A lifting cylinder hangs between the two legs of a mast, on one pin that you are to design. Distances are along its axis, from the middle.

The cylinder's eye is 104 mm wide and rocks a few degrees; grease is fed through the eye. Bosses on the legs support the pin from 53 to 85 mm on each side, and the legs go on to 135 mm. On one leg a 12 mm pad brings the outer face to 147 mm. All bores are 30 mm, reamed in line.

On that outer face lies a 6 mm thick keeper plate, which must stop the pin from sliding and turning. Its edge comes to 10.2 mm from the axis. The cylinder pushes with up to 51 kN. The pin goes in from the keeper's side and must come out again for service, after years in the rain. 40 a year.

Bending decides the material. Each boss carries 25.5 kN with its middle 69 mm out, and half the eye's load acts at 26 mm, so the moment is 25.5 × 43 = 1.1 kNm. On a 30 mm pin that is about 416 MPa, more than plain S355 stands. Quenched and tempered 42CrMo4 carries it. Shear is only 36 MPa.

The pin is turned to 29.92 mm, which gives 0.08 mm of play in the reamed bores. It is induction-hardened and ground because the eye rocks on it, and plated against rust.

It is 299 mm long: 282 mm through legs and pad, 3 mm past the far leg, and 14 mm outside the keeper's face. Of these, 8 mm stand proud of the keeper, to grip when drawing it out. A flat-bottomed slot, 6.4 mm wide and 5 mm deep, takes the keeper. It lies outside the loaded length, and its corners are rounded by 0.5 mm. Both ends have 2 mm chamfers.

The model, in FreeCAD:

```python
"""Mast pin."""

import FreeCAD as App
import Part
from FreeCAD import Vector

RUN = 0.08
MAST = (80, 50, 6)
MAST_Y = 110
KEEPER_PAD = (56, (-48, 27), 12)  # gives the mast pin's keeper its thread: width, ends from the pin, thickness
PIN = 30
PIN_TAIL, PIN_NOSE, PIN_SLOT = 14, 3, 5
KEEPER = (24, 60, 6)
KEEPER_SLOT, SLOT_R = (-0.2, KEEPER[2] + 0.2), 0.5

PINS = {"Mast pin": (PIN, 2 * MAST_Y + MAST[1] + KEEPER_PAD[2])}  # diameter, grip


def keeper_pin(name):
    """z = 0 is the face that the keeper lies on; the keeper enters the slot from +x."""
    d, grip = PINS[name]
    pin = Part.makeCylinder((d - RUN) / 2, grip + PIN_NOSE + PIN_TAIL, Vector(0, 0, -grip - PIN_NOSE))
    pin = pin.makeChamfer(2, [e for e in pin.Edges if isinstance(e.Curve, Part.Circle)])

    x = d / 2 - PIN_SLOT
    slot = Part.makeBox(d - x, d, KEEPER_SLOT[1] - KEEPER_SLOT[0], Vector(x, -d / 2, KEEPER_SLOT[0]))
    floor_edges = [e for e in slot.Edges
                   if abs(e.CenterOfMass.x - x) < 1e-6 and abs(e.CenterOfMass.y) < 1e-6]
    slot = slot.makeFillet(SLOT_R, floor_edges)
    return pin.cut(slot)


result = keeper_pin("Mast pin")
Part.show(result)
```
